The lower of two sliding doors on an indoor delivery robot, 1,500 a year, covers a bay mouth 320 mm wide from z 282 to 525 and rises 246 mm behind the upper door, whose edge hangs at z 568. In mm from the robot's centre (x, y) and the ground (z), the upper door's inside lies at y −235 and its brackets pass at x ±194 back to y −83 and at x ±186.2 from y −198 to −196; the sill's top is at z 278. This door hangs on two 2 mm steel brackets, each with three 2.9 tapping screws at x ±174.5, y −190, z 305, 430 and 555, takes a 1 mm lining inside, and passes a fence at y −219 over which a guest's bag may lean; people push on it with 100 N.

Two neighbours 16 mm apart fix the depth. The outer face lies at y −231, 4 mm behind the upper door. A 3 mm wall, 5 mm ribs and the lining end at y −222, 3 mm in front of the fence.

ABS injection moulding gives the wrapped corners, four level ribs and six screw bosses in one piece. Webs tie the bosses to the wall, since they stand far out at the corners. The door is 384 mm wide, which leaves 2 mm to the upper door's brackets at the sides and 1.7 mm at the corners.

It runs from z 279 to 585, so it laps the upper door by 17 mm when shut.

A square top edge would catch a bag that leans over the fence. So the edge is bevelled inside at 18 degrees down to a 1 mm land, and 22 small ribs, 14 mm apart, carry that slope on to the lining. Ribs on the flat of the door alone would stop at x ±119, while the lining runs on to x ±150: over those last 30 mm at each end its top edge would be a ledge, up to 6 mm deep, that can catch a bag. So two ribs at each end, at x ±133 and ±147, stand in the corners, cut to the wall's curve. How far the panel gives under 100 N is to be tested.

The part in CadQuery (millimetres):

```python
"""Lower door."""

import math
import cadquery as cq

HEIGHT, HALF_W, HALF_L, CORNER = 1000, 206, 245, 80
CORNER_X, CORNER_Y = HALF_W - CORNER, HALF_L - CORNER
WALL = 3
RIB = 1.8
LOWER_DOOR_Z = (279, 585)
DOOR_STEP = 14
DOOR_EDGE_Y = -CORNER_Y - 0.5
CARRIER_T = 2
DOOR_RIBS = (DOOR_STEP, 5, (288, 377, 466, 555))  # the door's inset, the ribs' depth and their heights
LINING_T = 1
LINING_LAP = 4
RAMP_ANGLE, RAMP_EDGE, RAMP_RIBS, RAMP_PITCH = 18, 1, 22, 14
DOOR_BOSS = (174.5, -190, (305, 430, 555))
PILOT = {2.9: 2.3, 3.5: 2.8}
SIDES = (-1, 1)


def tan(degrees):
    return math.tan(math.radians(degrees))


def box(xs, ys, zs):
    """A block between two values of each coordinate."""
    size = [abs(b - a) for a, b in (xs, ys, zs)]
    return cq.Workplane("XY", origin=(min(xs), min(ys), min(zs))).box(*size, centered=False)


def plan(inset):
    """The robot's outline from above, taken in by inset."""
    return cq.Sketch().rect(2 * (HALF_W - inset), 2 * (HALF_L - inset)).vertices().fillet(CORNER - inset)


def column(inset, z0=0, z1=HEIGHT):
    return cq.Workplane("XY", origin=(0, 0, z0)).placeSketch(plan(inset)).extrude(z1 - z0)


inset, rib_depth, rib_zs = DOOR_RIBS
lining_y = inset + WALL + rib_depth - HALF_L  # the plane of the door's ribs, which its lining lies on
top, foot = LOWER_DOOR_Z[1], rib_zs[-1] + LINING_LAP + 0.5
edge, lining, rise = DOOR_STEP + RAMP_EDGE - HALF_L, lining_y + LINING_T, WALL / tan(RAMP_ANGLE)
inside = column(inset + WALL / 2)

# a panel that wraps both corners of one end, with level ribs inside it
door = column(inset).intersect(box((-250, 250), (-300, DOOR_EDGE_Y), LOWER_DOOR_Z)).cut(column(inset + WALL))
ring = inside.intersect(box((-250, 250), (-300, lining_y), (0, HEIGHT)))
ribs = (
    cq.Workplane("ZX", origin=(0, -HALF_L, 0))
    .pushPoints([(z, 0) for z in rib_zs])
    .rect(RIB + 0.3, 350)
    .extrude(34, taper=0.5)
    .intersect(ring)
)
door = door.union(ribs)

# the top edge is bevelled inside, and ribs carry the bevel on to the lining: it eases back what leans out of the upper bay
bevel = (
    cq.Workplane("XY", origin=(0, 0, top - rise))
    .placeSketch(plan(DOOR_STEP + RAMP_EDGE + WALL))
    .extrude(rise + 1, taper=-RAMP_ANGLE)
)
door = door.cut(bevel)

# the outer two ribs at each end stand in the corners, and are cut to the wall's curve
ramp = (
    cq.Workplane("YZ")
    .polyline([(edge, top), (lining, top - (lining - edge) / tan(RAMP_ANGLE)), (lining, foot), (edge, foot - 0.2)])
    .close()
    .extrude(HALF_W, both=True)
    .intersect(inside)
)
ramp_ribs = (
    cq.Workplane("ZX", origin=(0, edge, foot))
    .rarray(1, RAMP_PITCH, 1, RAMP_RIBS)
    .rect(2 * (top - foot), RIB)
    .extrude(10, taper=0.7)
    .intersect(ramp)
)
door = door.union(ramp_ribs)

# the drafted bosses that the carriers are screwed to, each tied to the wall by a web
boss_x, boss_y, boss_zs = DOOR_BOSS
screws = [(side * boss_x, z) for side in SIDES for z in boss_zs]
head_y = boss_y + CARRIER_T
bosses = cq.Workplane("XZ", origin=(0, boss_y, 0)).pushPoints(screws).circle(3).extrude(45, taper=-0.7)
for x, z in screws:
    outward = math.copysign(10, x)
    web = (
        cq.Workplane("YZ", origin=(x + outward, 0, 0))
        .polyline([(head_y - 3, z - 0.8), (head_y - 40, z - 1.3), (head_y - 40, z + 1.3), (head_y - 3, z + 0.8)])
        .close()
        .extrude(19 / 2, both=True)
    )
    bosses = bosses.union(web)
door = door.union(bosses.intersect(inside))

wall_y = CORNER_Y + math.sqrt((CORNER - inset - WALL) ** 2 - (boss_x + 0.6 - CORNER_X) ** 2)
pilots = (
    cq.Workplane("XZ", origin=(0, head_y, 0))
    .pushPoints(screws)
    .circle(PILOT[2.9] / 2)
    .extrude(wall_y + head_y)
)

result = door.cut(pilots)
```
